Inside a forging manipulator's spindle, a hardened and chromed rod of 249.9 mm slides 537 mm to open and close the tongs. Your part guides it at the front.

It goes into a 280 mm bore, 320 mm deep from its mouth. The first 20 mm hold a wiper ring. Grease arrives through a drilling that enters the bore from one side, 35 mm from the mouth. The tongs' links push the rod sideways with an estimated 480 kN, at a point 150 to 690 mm ahead of the mouth, so the rod leans on the bush's front edge. The hot tongs are close by. Movement is slow, once for every bar gripped. Quantity: six a year.

Spread evenly, 480 kN over 250 x 300 mm is only 6.4 MPa. But the force acts ahead of the bush, so the rod leans on its front edge, where I estimate up to 126 MPa, still to be tested: at worst the force acts 860 mm ahead of the bush's middle, and 6 x 480 kN x 860 mm / (250 x 300² mm³) adds 110 MPa, and the grease groove another 10 MPa. That edge decides the material: aluminium bronze CuAl10, which is strong and suits slow, greased sliding on a hard rod.

The bush is turned from cast tube and fills the 300 mm behind the wiper. Its outside is 280.09 mm, for a press fit. The bore is turned to 250.15 mm; pressing closes it by about 0.09 mm, which leaves some 0.16 mm on the rod for grease.

An 8 mm cross hole lies 15 mm behind the front face, in line with the spindle's drilling. The rod slides without turning, and the links press it at least 50° round from the hole, so with the hole alone the loaded sides would run nearly dry. A ring groove in the bore, through the hole, carries the grease round to them. It is 5 mm wide and 2 mm deep, and its edges are rounded to 1 mm, so that they don't scrape the grease off the rod. It lies close to the edge where the pressure is highest, so I keep it narrower than the hole. Its mouth still takes 7 mm of bearing length, which leaves 293 mm with their middle 3 mm further back: 480 kN / 250 mm x (1 / 293 mm + 863 mm x 153 mm / 2119000 mm³) is about 126 MPa at the edge, against 116 MPa without the groove. The test must cover that. Chamfers of 1 mm at the bore and outside edges ease pressing in.

The model, in OpenSCAD:

```openscad
// Rod bush. z = 0 is its front face, 20 mm inside the mouth of the spindle's bore; the bush runs back from there to z = -300.

$fn = 360;

BUSH_PRESS = 0.09;  // the bore is larger by what pressing closes it, and a film of grease
BUSH_PLAY = 0.15;
GREASE_HOLE = 8;
GREASE_GROOVE = [5, 2, 1];  // width, depth, and the radius of its edges
SPIGOT = 20;
RECESS = 45;
ROD_FEED = [240, 217.5];
HEAD_FACE = 180;
WIPER_Y = HEAD_FACE - SPIGOT + RECESS;
ROD_D = 250;
ROD_SEAT = 280;
ROD_BUSH = 300;
ROD_WIPER = 20;

bore = ROD_D;
seat = ROD_SEAT;
length = ROD_BUSH;
feed = ROD_FEED[0] - WIPER_Y - ROD_WIPER;

rim_chamfer = 1;
eps = 0.01;

// Half section of the bush, with its rims chamfered
module wall_section() {
    inner = (bore + BUSH_PLAY) / 2;
    outer = (seat + BUSH_PRESS) / 2;
    c = rim_chamfer;
    polygon([
        [inner + c, -length], [outer - c, -length],
        [outer, -length + c], [outer, -c],
        [outer - c, 0], [inner + c, 0],
        [inner, -c], [inner, -length + c]
    ]);
}

// Half section of the grease groove, flared by the rounding of its edges
module groove_section() {
    width = GREASE_GROOVE[0];
    depth = GREASE_GROOVE[1];
    edge_r = GREASE_GROOVE[2];
    inner = (bore + BUSH_PLAY) / 2;
    mouth = width / 2 + edge_r;
    polygon(concat(
        [[inner - eps, -mouth]],
        [for (a = [0:5:90]) [inner + edge_r - edge_r * cos(a), -mouth + edge_r * sin(a)]],
        [[inner + depth, -width / 2], [inner + depth, width / 2]],
        [for (a = [90:-5:0]) [inner + edge_r - edge_r * cos(a), mouth - edge_r * sin(a)]],
        [[inner - eps, mouth]]
    ));
}

difference() {
    rotate_extrude()
        difference() {
            wall_section();
            // A ring groove takes the grease round to the sides that the links load
            translate([0, -feed]) groove_section();
        }
    translate([0, 0, -feed])
        rotate([0, 90, 0])
            cylinder(d = GREASE_HOLE, h = seat);
}
```
